This part joins a robot's roll gear to its bending wrist and holds the wrist's motor. x runs along the roll axis, y across; sizes in mm.

- Roll gear: output face x = 54, eight M3 on Ø64, recess Ø50. Inside it a bearing Ø26 × 5 and a seal Ø23 need seats; a cable sleeve, Ø14, is pressed in behind. A Ø70 dust seal runs on this part from x = 56 to 61, where the gear's housing ends.
- Wrist axis: along y at x = 265. Gear on the −y side: case Ø48, flange Ø60, cut to 51 high, seated at y = −31, six M3 on Ø54 at 0, ±45, ±135 and 180° from x. Bearing Ø47 × 7 opposite, from y = 27.5.
- Wrist: 48 wide, swings ±135°, rear radius 62. A Ø60 collar sits 52 to 60 ahead of its axis.
- Motor: Ø37, across at x = 152.5, on a plate with M4 at x = 126.5 and 178.5.
- A belt runs on the −y side, cables on the other; both need access.
- Under the covers: a connector block on two M3 screws, 15 apart, at x = 103; an M3 earth screw at x = 96; an M3 cable tie mount at x = 205.
- Peak torque 33 N m on either axis.
- With covers, passes a 130 round opening.
- 400 a year.

I make a box that opens into a fork, with belt and cables in separate side rooms under covers. Sand-cast A356 gives this shape with one core, mostly in 5 mm walls.

Beyond its Ø108 root disc the casting is 68 high and 82 wide. With 5 mm covers it measures about 112 over its rounded corners, inside the 130 opening.

The fork gap is 51, which gives the wrist 1.5 each side. The gap ends at x = 198, or 67 from the wrist axis, so the wrist's rear clears by 5. At ±135° the collar's edge comes nearer: it reaches (60 + 30) × 0.707 = 63.6 back from the axis and clears by 3.4. The Ø60 collar is wider than the gap, so the fork is scalloped where the collar arrives at both ends of travel.

The belt arm is 5.5 thick under the gear flange. The cable arm is 10, because it must hold a 7 wide bearing that can float sideways. Both wrist seats are bored in line in one set-up; any tilt between them would load the gear.

At the root a short Ø50 nose centres the part in the roll gear. The bearing, seal and sleeve sit in the root behind it.

CAD program (build123d, mm):

```python
"""Forearm."""

import math
from dataclasses import dataclass
from functools import cache
from build123d import *

FOREARM = 265
DRAFT = 1.1
LEAN = math.tan(math.radians(DRAFT))
LEAD = 0.5  # lead-in chamfer
SLIP = 0.04
EASY = 0.01
SPRING_ROOM = 0.8  # for the wave spring that preloads a shaft's bearings
PITCH = {2.5: 0.45, 3: 0.5, 4: 0.7, 5: 0.8, 6: 1, 8: 1.25, 10: 1.5, 12: 1}
CLEARANCE = {2.5: 2.9, 3: 3.4, 4: 4.5, 5: 5.5, 6: 6.6, 8: 9, 10: 11}
COUNTERBORE = {2.5: 5, 3: 6.2, 4: 8, 5: 10}
BEARINGS = {"686": (6, 13, 5), "688": (8, 16, 5), "6900": (10, 22, 6), "6803": (17, 26, 5),
            "6807": (35, 47, 7), "6810": (50, 65, 7)}  # bore, outside, width
SLIDING_SEAT = {number: outside + 2 * EASY for number, (_, outside, _) in BEARINGS.items()}
J4_SEAL = (17, 23, 3)
ROOT_X, DISC_X, DISC_T, DISC_R = 54, 62, 4, 54
FORE_R = 34
FORE_TIP = 272
FORE_HALF = 41
FORE_WALL = 5
FORK_HALF, FORK_X, NOSE_R = 25.5, 198, 12
BELT_FLOOR = 32
BELT_SEAT = 31
CABLE_FLOOR = 35.5
COVER_SCREWS = [(x, z) for x in (79, 155, 256) for z in (-29.5, 29.5)]
FORE_JUNCTION_X, FORE_EARTH_AT, ROOT_PILOT_L = 103, (96, 21), 2.5
LOOP_R = 10.6
FORK_TIE_X, FORK_TIE_SEAT, FORK_TIE_SUNK = 205, (24, 13), 1
WRIST_FRONT = 52
J6_RING_D = 60
J6_RING_END = 60
SMALL_CAN_D = 37
BELT_PITCH = 4.5
BELT_TEETH = {"J4": 44, "J5": 70}
PULLEY_TEETH = 20
PLATE_EARS = 26
CENTRES = {joint: (teeth - PULLEY_TEETH) * BELT_PITCH / 2 for joint, teeth in BELT_TEETH.items()}
JUNCTION_PITCH = 15


def polar(r, angle):
    return r * math.cos(math.radians(angle)), r * math.sin(math.radians(angle))


def flank(y, x=0, z=0):
    """The plane at y, looking away from the middle."""
    return Plane((x, y, z), (1, 0, 0), (0, math.copysign(1, y), 0))


def across(x, out=1, z=0):
    """The plane at x, looking forward or back."""
    return Plane((x, 0, z), (0, 1, 0), (out, 0, 0))


def spots(plane, points):
    return [plane.location * Pos(*point) for point in points]


def ring(plane, pcd, count, start=0):
    return spots(plane, [polar(pcd / 2, start + 360 * k / count) for k in range(count)])


def chamfered(profile):
    """The corners of a profile; a third number chamfers its corner."""
    points = []
    for before, here, after in zip([profile[-1], *profile], profile, [*profile[1:], profile[0]]):
        if len(here) == 2:
            points.append(here)
            continue
        for other in (before, after):
            share = here[2] / math.dist(here[:2], other[:2])
            points.append((here[0] + share * (other[0] - here[0]), here[1] + share * (other[1] - here[1])))
    return points


def half_section(profile):
    """A turned piece's section from its (radius, z) corners."""
    return Face(Wire.make_polygon([(r, 0, z) for r, z in chamfered(profile)]))


@dataclass
class Holes:
    """Like holes; each place lies at a mouth with its z out of the metal."""
    places: list
    d: float
    depth: float
    thread: float = 0  # the size of the tap
    thread_depth: float = 0
    seat_d: float = 0  # counterbore
    seat: float = 0
    countersunk: bool = False
    reamed: bool = False
    through: bool = True

    def heads(self, frame=Location()):
        return [frame * place * Pos(0, 0, -self.seat) for place in self.places]


def tapped(places, m, depth, through=False):
    return Holes(places, {8: 6.8}.get(m, m - PITCH[m]), depth if through else depth + 3 * PITCH[m], m, depth, through=through)


def clear(places, m, depth, seat=0, countersunk=False):
    return Holes(places, CLEARANCE[m], depth, seat_d=2.24 * m if countersunk else COUNTERBORE.get(m, 0) * bool(seat),
                 seat=seat, countersunk=countersunk)


def zero_mark(*places):
    """A drilled dot. Those on the two sides of a joint stand in line in the pose at which its encoder is set"""
    return Holes(list(places), 1.5, 0.5, through=False)


def drill(*sets):
    for holes in sets:
        steps = [(holes.seat_d, holes.seat)] * bool(holes.seat) + [(holes.thread, holes.thread_depth)] * bool(holes.thread)
        steps += [(holes.d, holes.depth)] * (holes.depth > holes.thread_depth)
        section, top = [(0, 0)], 0
        for d, depth in steps:
            section, top = section + [(d / 2, -top), (d / 2, -depth)], depth
        if holes.countersunk:
            section[1:2] = [(holes.seat_d / 2, 0), (holes.d / 2, (holes.d - holes.seat_d) / 2)]
        with Locations(*holes.places):
            add(Solid.revolve(half_section([*section, (0, -top)]), 360, Axis.Z), mode=Mode.SUBTRACT)


@dataclass
class Bore:
    """A stepped bore below a plane: (diameter, depth) for each step. The diameters in fits are finely bored, with a lead-in."""
    mouth: Plane
    steps: list
    fits: tuple = ()


def bore(*bores):
    for hole in bores:
        section, top = [(0, 0)], 0
        for d, depth in hole.steps:
            section += [(d / 2 + LEAD, -top), (d / 2, -top - LEAD)] if d in hole.fits else [(d / 2, -top)]
            section, top = section + [(d / 2, -depth)], depth
        with Locations(hole.mouth.location):
            add(Solid.revolve(half_section([*section, (0, -top)]), 360, Axis.Z), mode=Mode.SUBTRACT)


def rod(plane, r, z0, z1):
    """A round bar along the normal of a plane."""
    return Solid.make_cylinder(r, z1 - z0, plane.offset(z0))


def turned(profile, *holes):
    with BuildPart() as piece:
        revolve(half_section(profile), Axis.Z)
        drill(*holes)
    return piece.part


J4_OUTER_D = 70
J4_OUTER_PCD = 64
J4_INNER_D = 50
FORE_X = DISC_X + DISC_T
J5_FLANGE_D = 60
J5_FLANGE_FLATS = 51
J5_PCD = 54
J5_CASE_D = 48
J5_SPOTS = [polar(J5_PCD / 2, side + a) for side in (0, 180) for a in (-45, 0, 45)]
J5_MOTOR_X = FOREARM - CENTRES["J5"]
ROOT_NOSE, SLEEVE_SEAT_D, SLEEVE_SEAT = ROOT_X - ROOT_PILOT_L, 14, (ROOT_X + 9, FORE_X + FORE_WALL)  # the nose centres the forearm in the reducer's brim
ROOT_BORE = Bore(across(ROOT_NOSE, -1), [(d, x - ROOT_NOSE) for d, x in zip((SLIDING_SEAT["6803"], J4_SEAL[1], SLEEVE_SEAT_D), (ROOT_X + 5 + SPRING_ROOM, *SLEEVE_SEAT))],
                 (SLIDING_SEAT["6803"], J4_SEAL[1], SLEEVE_SEAT_D))
ROOT_TAPS = tapped(ring(across(ROOT_X, -1), J4_OUTER_PCD, 8, 22.5), 3, 9)
J5_BORE = Bore(flank(-BELT_SEAT, FOREARM), [(J5_CASE_D, BELT_SEAT - FORK_HALF)], (J5_CASE_D,))
J5_TAPS = tapped(spots(J5_BORE.mouth, J5_SPOTS), 3, BELT_SEAT - FORK_HALF, True)
J5_IDLE_BORE = Bore(flank(CABLE_FLOOR, FOREARM), [(SLIDING_SEAT["6807"], CABLE_FLOOR - FORK_HALF)], (SLIDING_SEAT["6807"],))
J5_MOTOR_BORE = Bore(flank(-BELT_SEAT, J5_MOTOR_X), [(SMALL_CAN_D + 4, BELT_SEAT - FORK_HALF)])
J5_PLATE_TAPS = tapped(ring(flank(-BELT_SEAT, J5_MOTOR_X), 2 * PLATE_EARS, 2), 4, BELT_SEAT - FORK_HALF, True)
FORE_JUNCTION_HOLES = clear(spots(flank(-BELT_FLOOR, FORE_JUNCTION_X), [(0, s * JUNCTION_PITCH / 2) for s in (-1, 1)]), 3, BELT_FLOOR - FORK_HALF)
COVER_TAPS = [tapped(spots(flank(s * FORE_HALF), COVER_SCREWS), 3, 6.5) for s in (-1, 1)]
FORK_TIE_TAP = tapped([flank(CABLE_FLOOR - FORK_TIE_SUNK, FORK_TIE_X, 2 * LOOP_R).location], 3, 5.5)
FORE_EARTH_TAP = tapped([Pos(FORE_EARTH_AT[0], -FORK_HALF, FORE_EARTH_AT[1]) * Rot(-90, 0, 180)], 3, BELT_FLOOR - FORK_HALF, True)
FOREARM_MARKS = zero_mark(flank(DISC_R, DISC_X + DISC_T / 2).location, Pos(FOREARM, FORK_HALF + 4, FORE_R))


def fore_outline(inset=0, start=FORE_X):
    with BuildSketch() as outline:
        with Locations((FORE_TIP, 0)):
            Circle(FORE_R - inset)
        with Locations(((start + inset + FORE_TIP) / 2, 0)):
            Rectangle(FORE_TIP - start - inset, 2 * (FORE_R - inset))
    return outline.sketch


def fore_window():
    """The opening under a side cover, with the bosses for its screws."""
    with BuildSketch() as window:
        add(fore_outline(FORE_WALL))
        with Locations(*[(x, z + math.copysign(3, z)) for x, z in COVER_SCREWS]):
            SlotCenterToCenter(6, 9, rotation=90, mode=Mode.SUBTRACT)
        with Locations(*[(FORE_X + 7, z) for _, z in COVER_SCREWS[:2]]):
            Rectangle(12, 9, mode=Mode.SUBTRACT)
        offset(amount=-4.1)
        offset(amount=4.1)
    return window.sketch


def fork_gap():
    """The space in which the wrist swings, with the nose behind it."""
    with BuildPart() as gap:
        with BuildSketch(Plane.XZ):
            with Locations((FORK_X + 40, 0)):
                Rectangle(160, 2 * FORE_R + 8)
            with Locations((FORK_X - 30, 0)):
                RectangleRounded(60, 2 * FORE_R + 0.2, NOSE_R, mode=Mode.SUBTRACT)
        extrude(amount=FORK_HALF + 2, both=True)
        with BuildSketch(Plane.YZ):
            wide = FORK_HALF + LEAN * 40
            Polygon((-FORK_HALF, 0), (-wide, -40), (wide, -40), (FORK_HALF, 0), (wide, 40), (-wide, 40), align=None)
        extrude(amount=FORE_TIP + 50, mode=Mode.INTERSECT)
    return gap.part


def scallops(wall=0):
    """Room for the wrist's Ø60 collar at the two ends of its swing"""
    return [rod(Plane(Pos(FOREARM, 0, 0) * Rot(0, 90 + bend, 0)), J6_RING_D / 2 + 1.2 + wall, WRIST_FRONT - 4 - wall, J6_RING_END + 2 + wall) for bend in (-136, 136)]


@cache
def forearm_skin():
    with BuildPart() as skin:
        extrude(Plane.XZ * fore_outline(), FORE_HALF, both=True)
        add(fork_gap(), mode=Mode.SUBTRACT)
        add(scallops(), mode=Mode.SUBTRACT)
        pilot = (J4_INNER_D - SLIP) / 2
        root = turned([(0, ROOT_NOSE), (pilot, ROOT_NOSE, LEAD), (pilot, ROOT_X), (J4_OUTER_D / 2, ROOT_X, LEAD), (J4_OUTER_D / 2, DISC_X), (DISC_R, DISC_X), (DISC_R, FORE_X, 0.8), (0, FORE_X)])
        root = root.moved(across(0).location)
        for s in (-1, 1):
            root = root.split(Plane((FORE_X, 0, s * FORE_R), z_dir=(1, 0, s * LEAN)), Keep.BOTTOM)
        add(root)
    return skin.part


@cache
def forearm_rooms(reach=FORE_HALF):
    """The belt's side, and the motor's room that runs out into the cable's side."""
    with BuildPart() as rooms:
        extrude(Plane.XZ.offset(BELT_FLOOR) * fore_window(), reach - BELT_FLOOR, dir=(0, -1, 0))
        add(scallops(4), mode=Mode.SUBTRACT)
        extrude(Plane.XZ.offset(-CABLE_FLOOR) * fore_window(), reach - CABLE_FLOOR, dir=(0, 1, 0))
        with BuildSketch(Plane.XZ.offset(FORK_HALF)):
            add(fore_window())
            with Locations((FORK_X - FORE_WALL - 100, 0)):
                RectangleRounded(200, 2 * FORE_R - 9, NOSE_R - 4, mode=Mode.INTERSECT)
        extrude(amount=FORK_HALF + CABLE_FLOOR, dir=(0, 1, 0))
    return rooms.part


def plate_seat():
    with BuildSketch() as seat:
        RectangleRounded(2 * PLATE_EARS + 20, 46, 9)
    return seat.sketch


def j5_flange(play=0):
    """Its two flats clear the bosses of the cover's screws"""
    with BuildSketch() as flange:
        Circle((J5_FLANGE_D + play) / 2)
        Rectangle(2 * J5_FLANGE_D, J5_FLANGE_FLATS + play, mode=Mode.INTERSECT)
        if play:
            fillet([v for v in flange.vertices() if abs(v.Y) > 1], 6.5)
    return flange.sketch


def fork_tie_seat():
    with BuildSketch() as seat, Locations((5, 0)):
        RectangleRounded(*FORK_TIE_SEAT, 3.5)
    return seat.sketch


with BuildPart() as forearm:
    add(forearm_skin())
    add(forearm_rooms(), mode=Mode.SUBTRACT)
    extrude(J5_MOTOR_BORE.mouth * plate_seat(), 2, mode=Mode.SUBTRACT)
    extrude(J5_BORE.mouth * j5_flange(1), FORE_HALF - BELT_SEAT, mode=Mode.SUBTRACT)
    extrude(FORK_TIE_TAP.places[0] * fork_tie_seat(), FORK_TIE_SUNK, mode=Mode.SUBTRACT)
    bore(ROOT_BORE, J5_BORE, J5_IDLE_BORE, J5_MOTOR_BORE)
    drill(ROOT_TAPS, J5_TAPS, J5_PLATE_TAPS, FORE_JUNCTION_HOLES, *COVER_TAPS, FORK_TIE_TAP, FORE_EARTH_TAP, FOREARM_MARKS)

result = forearm.part
```
